- Right half of a turning bracket. It grips one servo and carries the horn of a second, which tilts a camera.
- Datum: pan axis at the board's top; x forward, y left, z up. The halves meet at y 0.
- Pan servo, shared by both halves: case 12 mm wide, x −6 to 16.6, up to z 34.3; ears x −10.8 to 21.4, z 16.2 to 18.4.
- Other half: two 3.4 mm spigots, 1.5 mm long, bored 2.2 mm, at x −9.7 and 20.3, z 21.3; 2 × 12 mm tapping screws pass through them, heads seated at y 4.5.
- Tilt horn: axis x 27.8, z 41.5; outer face y −18; hub 7 × 4.6 mm; arm 1.5 mm thick, tapering to a 4 mm wide end centred 13 mm out; 1 mm holes every 2 mm from 5 mm.
- Tilting parts need y above −14 beside the tilt axis, and, below z 34.7, x above 24.2 when the camera looks down; above z 29.7 a narrower tab, inside y −13, then reaches back to x 18.3.
- Fixed collar below, top at z 11.5.
- Loads: 0.12 N·m at the horn; 4.3 N sideways at the tilt axis.
- 10,000 a year.

Everything this half holds lies across the seam, so I mould it in PA6 and open the mould along the tilt axis. Servo seat, horn pocket and screw holes then need no slides.

The servo seat is 6.3 mm deep against a half case of 6 mm, so the halves close on each other and not on the case. Crush ribs 0.6 mm wide take up the play at the ears.

The arm is 2.2 mm thick and leans forward to the tilt axis. Its front stops at x 23.1, 1.1 mm short of the camera parts. Beside the window a strip 5.0 mm wide remains. Taking 0.12 N·m alone it would see 13 MPa. The 4.3 N bends it the thin way: at the window's sill, 14.1 mm below the tilt axis, the strip alone would see 15 MPa. Both at once make 28 MPa in bending; moist PA6 yields at about 40 MPa.

Outside the arm, a rimmed pocket 1.5 mm deep keys the horn with 0.15 mm of play. Two screws from inside, 7 and 11 mm from the axis, only keep it there. Spigot seats with 1.6 mm pilot holes behind them take the closing screws.

CAD program (build123d, mm):

```python
"""Right yoke half."""

from math import acos, cos, radians, sin, tan
from build123d import *

DRAFT, SHUT_OFF = 0.75, 3  # moulded walls; faces that the mould's halves shut along
EJECTOR_D, EJECTOR_MARK = 4, 0.1
LEAD_IN = 0.3
ROOT_R = 0.4
BASE_H = 3.4
NEST_PLAY = 0.15
CASE_L = 22.6
CASE_W = 12
CASE_END = 6
CASE_MID = CASE_END - CASE_L / 2
CASE_DOWN = 15.9
CAP_H = 6
EAR_L = 32.2
EAR_T = 2.2
EAR_PITCH = 27.8
TOWER_H = 4
SPLINE_H = 3
TOWER_TOP = CAP_H + TOWER_H
SPLINE_TOP = TOWER_TOP + SPLINE_H
HUB_D = 7
HORN_T = 1.5
HORN_FLOOR = 1
HORN_RECESS = 1
HORN_TIP_D = 4
HORN_REACH = 13
HORN_HOLES = (5, 7, 9, 11, 13)
TILT_SCREWS_AT = (HORN_HOLES[1], HORN_HOLES[3])
HORN_FACE = SPLINE_TOP + HORN_FLOOR + HORN_RECESS  # from the face of the servo's ears that is away from its output
YOKE_SCREW = (2, 12)
PILOT_D = 1.6
HORN_CLEAR_D = 1.6
TIP_ROOM = 0.8  # under a screw's tip
AXIS_X, AXIS_Z = 27.8, 41.5  # the tilt axis; looking straight up, the tilt servo clears the pan servo by 1.2 mm, or 3 degrees
PAN_EARS_Z = BASE_H + HORN_FACE
BAND_L, BAND_HALF, BAND_Z, BAND_R, DECK_Z = 35.6, 9.2, 15, 2, 24.3
BAND_MID = -CASE_MID
BAND_FRONT, BAND_REAR = BAND_MID + BAND_L / 2, BAND_MID - BAND_L / 2
ARM_IN, ARM_OUT, ARM_EDGE = 14, 16.2, 0.3
SHOULDER_Y, SHOULDER_Z, CREASE_Z = 12, 22.6, 26.2
HAUNCH_Y, HAUNCH_Z = 11, 28
TIP_R, TOP_SLOPE, KNEE_X, KNEE_R, THROAT_R, TAIL_Z = 4.9, 6.5, 13, 4, 2, 24.2
WINDOW_X, WINDOW_Z, WINDOW_TOP_L, WINDOW_SLOPE, WINDOW_R = 17.8, (27.4, 37.4), 4, 40, 1
GUSSET_PITCH, GUSSET_T, GUSSET_Z = 14.5, 1.6, 19.6
YOKE_SCREW_PITCH = 30
YOKE_SCREW_Z = 21.3
YOKE_SEAT_Y = 4.5
SPIGOT_D, SPIGOT_H, SPIGOT_PLAY = 3.4, 1.5, 0.25
SEAT_Y, SERVO_PLAY, EAR_PLAY = 6.3, 0.15, 0.2  # the halves close on each other, clear of a case up to 12.5 wide
RIB_W, RIB_L, RIB_CRUSH = 0.6, 2, 0.04  # crush ribs take up the play at the pan servo's solid ears
POCKET_RIM, HORN_SEAT_D, HORN_SEAT = 0.7, 2.9, 0.7
ARM_EJECTORS = (20.5, 36.5), (12.3, 40.5)
LUG_Y = -3
UP = (Align.CENTER, Align.CENTER, Align.MIN)


def rise(run, angle):
    return run * tan(radians(angle))


def polar(radius, angle):
    return radius * cos(angle), radius * sin(angle)


def left_plane(y):
    """Side view at y, x forward and z up; its normal points to the right."""
    return Plane.XZ.offset(-y)


def corners(sketch, *points):
    """The sketch's corner nearest to each point."""
    return [sketch.vertices().sort_by_distance((*p, 0))[0] for p in points]


def rims(part, diameter, axis, at):
    """The round edges of a diameter that lie across an axis at one level."""
    return part.edges().filter_by(GeomType.CIRCLE).filter_by(lambda e: abs(2 * e.radius - diameter) < 0.3).filter_by_position(axis, at - 0.01, at + 0.01)


def arm_outline(grow=0):
    """The single horn, along +x."""
    hub, tip = HUB_D / 2 + grow, HORN_TIP_D / 2 + grow
    touch = acos((hub - tip) / HORN_REACH)
    (hx, hy), (tx, ty) = polar(hub, touch), polar(tip, touch)
    with BuildSketch() as outline:
        with BuildLine():
            ThreePointArc((hx, hy), (-hub, 0), (hx, -hy))
            Line((hx, -hy), (HORN_REACH + tx, -ty))
            ThreePointArc((HORN_REACH + tx, -ty), (HORN_REACH + tip, 0), (HORN_REACH + tx, ty))
            Line((HORN_REACH + tx, ty), (hx, hy))
        make_face()
    return outline.sketch


def yoke_screw_places():
    return [(BAND_MID + way * YOKE_SCREW_PITCH / 2, YOKE_SCREW_Z) for way in (-1, 1)]


def yoke_inside():
    """The inner faces of a half, from the seam up: (y, z)."""
    return [(0, DECK_Z), (HAUNCH_Y, DECK_Z + rise(HAUNCH_Y, SHUT_OFF)), (ARM_IN, HAUNCH_Z), (ARM_IN, AXIS_Z + 2 * TIP_R)]


def servo_seat():
    """The room for the pan servo's case and ears in the right half, with a lead-in round its mouth."""
    case_l, ears_l, ears_h = CASE_L + 2 * SERVO_PLAY, EAR_L + 2 * EAR_PLAY, EAR_T + EAR_PLAY
    with BuildPart() as seat:
        for length, height, z, draft in ((case_l, CASE_DOWN, PAN_EARS_Z, SHUT_OFF), (ears_l, ears_h, PAN_EARS_Z - ears_h / 2, DRAFT)):
            with BuildSketch(left_plane(-SEAT_Y)):
                with Locations((BAND_MID, z)):
                    Rectangle(length, height)
            extrude(amount=-SEAT_Y, taper=-draft)
            with BuildSketch(Plane.XZ):
                with Locations((BAND_MID, z)):
                    RectangleRounded(*[size + 2 * (rise(SEAT_Y, draft) + LEAD_IN) for size in (length, height)], 3 * LEAD_IN)
            extrude(amount=2 * LEAD_IN, taper=45)
    return seat.part


def yoke_blank():
    """What both halves share, on the right-hand side of the seam."""
    top = Vector(AXIS_X, AXIS_Z) + Vector(*polar(TIP_R, radians(90 + TOP_SLOPE)))
    knee, throat = (KNEE_X, top.Y - rise(top.X - KNEE_X, TOP_SLOPE)), (BAND_FRONT, AXIS_Z - TIP_R)
    sill, lintel = WINDOW_Z
    point = WINDOW_X - WINDOW_TOP_L - (lintel - sill) / tan(radians(WINDOW_SLOPE))
    with BuildPart() as half:
        with BuildSketch(Plane.XZ) as side:
            with BuildLine():
                Polyline(top, knee, (BAND_REAR, TAIL_Z), (BAND_REAR, BAND_Z), (BAND_FRONT, BAND_Z), throat, (AXIS_X, AXIS_Z - TIP_R))
                ThreePointArc((AXIS_X, AXIS_Z - TIP_R), (AXIS_X + TIP_R, AXIS_Z), top)
            make_face()
            fillet(side.vertices().group_by(Axis.Y)[0], BAND_R)
            fillet(corners(side, knee), KNEE_R)
            fillet(corners(side, throat), THROAT_R)
        extrude(amount=ARM_OUT, taper=DRAFT)
        with BuildSketch(left_plane(-HAUNCH_Y)) as window:
            Polygon((point, sill), (WINDOW_X, sill), (WINDOW_X, lintel), (WINDOW_X - WINDOW_TOP_L, lintel), align=None)
            fillet(window.vertices(), WINDOW_R)
        extrude(amount=ARM_OUT, taper=-DRAFT, mode=Mode.SUBTRACT)
        fillet(half.faces().sort_by(Axis.Y)[0].edges().filter_by(lambda e: e.bounding_box().max.Z > CREASE_Z and e.center().X > BAND_REAR + 1), ARM_EDGE)
        with BuildSketch(Plane.YZ) as room:  # the trough between the arms, and the room under the shoulder
            Polygon(*[(-y, z) for y, z in yoke_inside()], (0, AXIS_Z + 2 * TIP_R), align=None)
            Polygon((-BAND_HALF, 0), (-BAND_HALF, SHOULDER_Z), (-SHOULDER_Y, SHOULDER_Z + rise(SHOULDER_Y - BAND_HALF, DRAFT)), (-ARM_OUT, CREASE_Z), (-ARM_OUT, 0), align=None)
            fillet(corners(room, (-BAND_HALF, SHOULDER_Z)), ROOT_R)
        extrude(amount=BAND_L, both=True, mode=Mode.SUBTRACT)
        fillet(half.edges().filter_by_position(Axis.Y, -BAND_HALF - 0.01, -BAND_HALF + 0.01).filter_by_position(Axis.Z, BAND_Z, GUSSET_Z), ARM_EDGE)
        with BuildSketch(*[Plane.YZ.offset(BAND_MID + way * GUSSET_PITCH / 2) for way in (-1, 1)]):
            Polygon((-BAND_HALF, GUSSET_Z), (-BAND_HALF, DECK_Z - 1), (-SHOULDER_Y, DECK_Z - 1), (-SHOULDER_Y, SHOULDER_Z), align=None)
        extrude(amount=GUSSET_T / 2, both=True)
        with BuildSketch(left_plane(-ARM_IN)):  # where the ejector pins push
            with Locations(*ARM_EJECTORS):
                Circle(EJECTOR_D / 2)
        extrude(amount=EJECTOR_MARK, mode=Mode.SUBTRACT)
        add(servo_seat(), mode=Mode.SUBTRACT)
        with BuildSketch(*[Plane.YZ.offset(BAND_MID + way * EAR_PITCH / 2) for way in (-1, 1)]):  # crush ribs, against each ear's edge and under it
            edge, under, sunk = RIB_CRUSH - CASE_W / 2, PAN_EARS_Z - EAR_T + RIB_CRUSH, PAN_EARS_Z - EAR_T - 2 * EAR_PLAY
            Polygon((-SEAT_Y, sunk), (edge + 2 * RIB_L, sunk), (edge + RIB_L, under), (edge, under), (edge, PAN_EARS_Z + EAR_PLAY), (-SEAT_Y, PAN_EARS_Z + EAR_PLAY), align=None)
        extrude(amount=RIB_W / 2, both=True)
    return half.part


horn_y = LUG_Y - HORN_FACE
along_arm = Location((AXIS_X, AXIS_Z, 0), 180)
with BuildPart() as half:
    add(yoke_blank())
    with BuildSketch(left_plane(-ARM_OUT)):  # the rimmed pocket that keys the horn
        with Locations(along_arm):
            add(arm_outline(NEST_PLAY + POCKET_RIM))
    extrude(amount=-horn_y - ARM_OUT, taper=DRAFT)
    with BuildSketch(left_plane(horn_y + HORN_T)):
        with Locations(along_arm):
            add(arm_outline(NEST_PLAY))
    extrude(amount=HORN_T, taper=-DRAFT, mode=Mode.SUBTRACT)
    chamfer(half.faces().sort_by(Axis.Y)[0].inner_wires()[0].edges(), LEAD_IN)
    inside = Plane((AXIS_X, -ARM_IN, AXIS_Z), x_dir=(-1, 0, 0), z_dir=(0, 1, 0))
    with Locations(inside):
        Hole(HUB_D / 2 + NEST_PLAY)
        with Locations(*[(r, 0) for r in TILT_SCREWS_AT]):
            CounterBoreHole(HORN_CLEAR_D / 2, HORN_SEAT_D / 2, HORN_SEAT)
    with Locations(Plane.XZ), Locations(*yoke_screw_places()):  # the spigots' seats and the screws' pilot holes
        Cylinder((SPIGOT_D + SPIGOT_PLAY) / 2, SPIGOT_H + SPIGOT_PLAY, align=UP, mode=Mode.SUBTRACT)
        Cylinder(PILOT_D / 2, YOKE_SCREW[1] - YOKE_SEAT_Y + TIP_ROOM, align=UP, mode=Mode.SUBTRACT)
    chamfer(rims(half, SPIGOT_D + SPIGOT_PLAY, Axis.Y, 0), LEAD_IN)

result = half.part
```
